- Job: the frame of a 56 g racing quadcopter. It carries four motors, the electronics and, underneath, the battery.
- Datum: plate centre and top face; x points to the tail.
- Motor mounts: rubber, at x, y = ±35.36 mm. Each has a groove 1 mm wide and 11.4 mm in diameter between flanges of 14 mm (above) and 14.5 mm (below). A round key of 1.7 mm radius, centred 4.5 mm from the mount's axis toward the plate's centre, sets its direction.
- Posts: M2.5, 5 mm across flats, at ±13.25 mm, screwed from below.
- Camera board: 13.8 mm wide, upright, front face at x = -17.8, lower edge 0.9 mm below the top face. It must not slide forward.
- Battery band: 1.2 mm rubber cord, hooked on both sides at x = 0.
- Controller pad: 18 x 9 mm, at the centre.
- Load: 12 N upward at any one mount, with no lasting bend.
- 10,000 a year, used outdoors in dry weather.

The mounts' grooves fix the thickness at 1 mm, so strength has to come from alloy and width. Across a post hole, 31.3 mm from the load, about 7.5 mm of arm remains: 6 x 12 x 31.3 / 7.5 = 300 MPa. That would bend 6061-T6, so I use 7075-T6 at about 500 MPa. The hole's edge sees more and needs a landing test.

At this volume a compound die pierces and blanks the plate in one stroke, which also keeps each ring concentric with its seat. The rings are 14.5 mm outside, like the lower flange, and leave a 1.55 mm land. The arms narrow to 7.2 mm where the bending moment is lower, and widen toward the body.

The front window's arched edge stands just ahead of the camera board's lower corners and stops it. A matching rear window and two side slots save mass. On each side, two 2 mm notches leave a 6.4 mm tab for the band.

The part in FreeCAD (millimetres):

```python
"""Main plate. The underside is at z = 0; the top face, the brief's datum, is at z = 1."""

import math

import FreeCAD as App
import Part
from FreeCAD import Vector

WHEELBASE = 100
ARM = WHEELBASE / 2
PLATE_T = 1
POST_PITCH = 26.5
ROTORS = [("rear right", 45, -1, 102, 3), ("front right", 135, 1, 18, 0), ("front left", 225, -1, -49, 0), ("rear left", 315, 1, 9, 0)]
CORNER_R, TIP_R = 1, 0.5  # inside and outside corners
SCREW_HOLE = 2.7
RING_D = 14.5
RING_HOLE = 11.4
KEY_W, KEY_AT = 3.4, 4.5  # keyway that turns each grommet's lead channel toward its arm
WAIST_W, WAIST_AT = 7.2, 31
NOSE_X = 22.5
CROTCH = (18, 10.6)  # where nose and tail meet the arms
FLANK_Y = 14.3
TAB_W, TAB_Y, TAB_DIP = 6.4, 14.8, 0.7
NOTCH_W, NOTCH_Y = 2, 11.7
WINDOW_IN, WINDOW_TIP, WINDOW_OUT = (10.6, 4.5), (16.3, 8.8), 20
SLOT_IN, SLOT_OUT = (5.6, 6.4), (9.2, 9.9)
POSTS = [(sx * POST_PITCH / 2, sy * POST_PITCH / 2) for sx, sy in ((1, 1), (-1, 1), (-1, -1), (1, -1))]
Z = Vector(0, 0, 1)


def on_arm(along, across, bearing=45):
    """A point so far out along an arm, and so far to the clockwise side of it."""
    return App.Rotation(Z, bearing).multVec(Vector(along, -across, 0))


def line(start, end):
    return Part.LineSegment(start, end).toShape()


def polyline(points):
    return [line(a, b) for a, b in zip(points, points[1:])]


def tangent_arc(start, end, tangent, backwards=False):
    """An arc that leaves start along tangent; backwards, its edge runs from end to start."""
    chord = end - start
    to_middle = (tangent + chord * (1 / chord.Length)).normalize()
    middle = start + to_middle * (chord.Length**2 / (2 * to_middle.dot(chord)))
    if backwards:
        start, end = end, start
    return Part.Arc(start, middle, end).toShape()


def fillet(edges, corner, radius):
    """Round one corner of a closed or open chain of lines and arcs that run head to tail."""
    i = next(i for i, e in enumerate(edges) if e.valueAt(e.FirstParameter).isEqual(corner, 1e-6))
    first, second = edges[i - 1], edges[i]
    p, q = first.LastParameter, second.FirstParameter
    # the centre lies on the side that the chain turns to
    side = math.copysign(radius, first.tangentAt(p).cross(second.tangentAt(q)).z)
    for _ in range(12):  # close in on the points of tangency
        t, u = first.tangentAt(p), second.tangentAt(q)
        a = first.valueAt(p) + Z.cross(t) * side
        b = second.valueAt(q) + Z.cross(u) * side
        centre = a + t * ((b - a).cross(u).z / t.cross(u).z)
        p, q = first.Curve.parameter(centre), second.Curve.parameter(centre)
    middle = centre + (corner - centre).normalize() * radius
    arc = Part.Arc(first.valueAt(p), middle, second.valueAt(q)).toShape()
    edges[i - 1] = first.Curve.toShape(first.FirstParameter, p)
    edges[i:i + 1] = [arc, second.Curve.toShape(q, second.LastParameter)]


def prism(edges):
    return Part.Face(Part.Wire(edges)).extrude(Vector(0, 0, PLATE_T))


waist, ring = WAIST_W / 2, RING_D / 2
flare = ((ARM - WAIST_AT) ** 2 + waist**2 - ring**2) / (2 * (ring - waist))  # the arm runs tangent into its ring
along, across = ARM - ring * (ARM - WAIST_AT) / (flare + ring), ring * (waist + flare) / (flare + ring)
outward, notch_x = on_arm(1, 0), TAB_W / 2 + NOTCH_W

# a quarter of the outline, from the nose round to the tab
crotch = Vector(*CROTCH)
flank_tip = Vector(notch_x, FLANK_Y, 0)
notch_out = Vector(notch_x, NOTCH_Y + NOTCH_W / 2, 0)
notch_in = Vector(TAB_W / 2, NOTCH_Y + NOTCH_W / 2, 0)
tab_tip = Vector(TAB_W / 2, TAB_Y, 0)
outline = [
    tangent_arc(Vector(NOSE_X, 0, 0), crotch, Vector(0, 1, 0)),
    tangent_arc(on_arm(WAIST_AT, waist), crotch, outward * -1, backwards=True),
    tangent_arc(on_arm(WAIST_AT, waist), on_arm(along, across), outward),
    Part.Arc(on_arm(along, across), on_arm(ARM + ring, 0), on_arm(along, -across)).toShape(),
    tangent_arc(on_arm(WAIST_AT, -waist), on_arm(along, -across), outward, backwards=True),
    tangent_arc(on_arm(WAIST_AT, -waist), flank_tip, outward * -1),
    line(flank_tip, notch_out),
    tangent_arc(notch_out, notch_in, Vector(0, -1, 0)),
    line(notch_in, tab_tip),
    tangent_arc(Vector(0, TAB_Y - TAB_DIP, 0), tab_tip, Vector(1, 0, 0), backwards=True),
]
fillet(outline, crotch, CORNER_R)
fillet(outline, tab_tip, TIP_R)
fillet(outline, flank_tip, TIP_R)
# each mirrored half runs back from where the last one ends
outline += [e.mirror(Vector(0, 0, 0), Vector(1, 0, 0)) for e in outline[::-1]]
outline += [e.mirror(Vector(0, 0, 0), Vector(0, 1, 0)) for e in outline[::-1]]
plate = prism(outline)

# front and rear windows, side slots
(x0, y0), (x1, y1) = WINDOW_IN, WINDOW_TIP
window_corners = [Vector(x1, y1, 0), Vector(x0, y0, 0), Vector(x0, -y0, 0), Vector(x1, -y1, 0)]
window = polyline(window_corners)
window.append(Part.Arc(window_corners[-1], Vector(WINDOW_OUT, 0, 0), window_corners[0]).toShape())
slot_corners = [Vector(-SLOT_IN[0], SLOT_IN[1], 0), Vector(*SLOT_IN), Vector(*SLOT_OUT), Vector(-SLOT_OUT[0], SLOT_OUT[1], 0)]
slot = polyline(slot_corners + slot_corners[:1])
cuts = []
for edges, corners in ((window, window_corners), (slot, slot_corners)):
    for corner in corners:
        fillet(edges, corner, CORNER_R)
    opening = prism(edges)
    cuts += [opening, opening.rotated(Vector(0, 0, 0), Z, 180)]

# grommet seats
for _, bearing, *_ in ROTORS:
    seat = Part.makeCylinder(RING_HOLE / 2, PLATE_T, on_arm(ARM, 0, bearing))
    keyway = Part.makeCylinder(KEY_W / 2, PLATE_T, on_arm(ARM - KEY_AT, 0, bearing))
    cuts.append(seat.fuse(keyway))

for x, y in POSTS:
    cuts.append(Part.makeCylinder(SCREW_HOLE / 2, PLATE_T, Vector(x, y, 0)))

result = plate.cut(cuts).removeSplitter()
Part.show(result)
```
